A linear actuator in a cleaning robot hangs between two upright steel plates by a removable pin. The plates are 4.76 mm thick, stand 41 mm apart and have 8.3 mm holes. The actuator's eye between them is 40 mm wide with an 8.1 mm hole. It pulls with 500 N, or 700 N when stalled, and rocks by a few degrees as it lifts. Fitters must be able to take the pin out from one side, with no thread to work loose. Splashes reach it. There are two actuators in a robot, which makes 3,000 pins a year.

The pin is 7.96 mm across, so it turns freely in the eye and in both plates. The eye nearly fills the gap, which spreads the load: 700 N over 40 mm, carried at the middles of the two plates, bends the pin with about 4.5 N m. On an 8 mm round that is 91 MPa, well within 303 stainless, which also bears the splashes and turns cleanly.

A 12 mm head, 3 mm thick, stops it on one side. On the other a groove 6 mm across and 0.75 mm wide takes a standard E-clip, so one clip is all that a fitter removes. Between head and groove there are 50.9 mm for plates that measure 50.5 mm over their outsides, so nothing binds when the actuator rocks. The tip is chamfered to find the second plate. Head, shank and groove are all turned from the bar.

The model, in FreeCAD:

```python
"""Post pin."""

import FreeCAD as App
import Part
from FreeCAD import Vector

PLATE = 4.76
POST_X = 20.5


def spun(profile):
    points = [Vector(x, 0, z) for x, z in profile]
    face = Part.Face(Part.makePolygon(points + points[:1]))
    return face.revolve(Vector(0, 0, 0), Vector(0, 0, 1), 360)


def pin_profile(half):
    """A headed pin through two lugs, with a groove for a DIN 6799 clip."""
    grip = half + PLATE + 0.2
    return [(0, -grip - 3), (6, -grip - 3), (6, -grip), (3.98, -grip), (3.98, grip), (3, grip), (3, grip + 0.75), (3.98, grip + 0.75), (3.98, grip + 2.4), (3.3, grip + 3), (0, grip + 3)]


pin = spun(pin_profile(POST_X))

result = pin
Part.show(result)
```
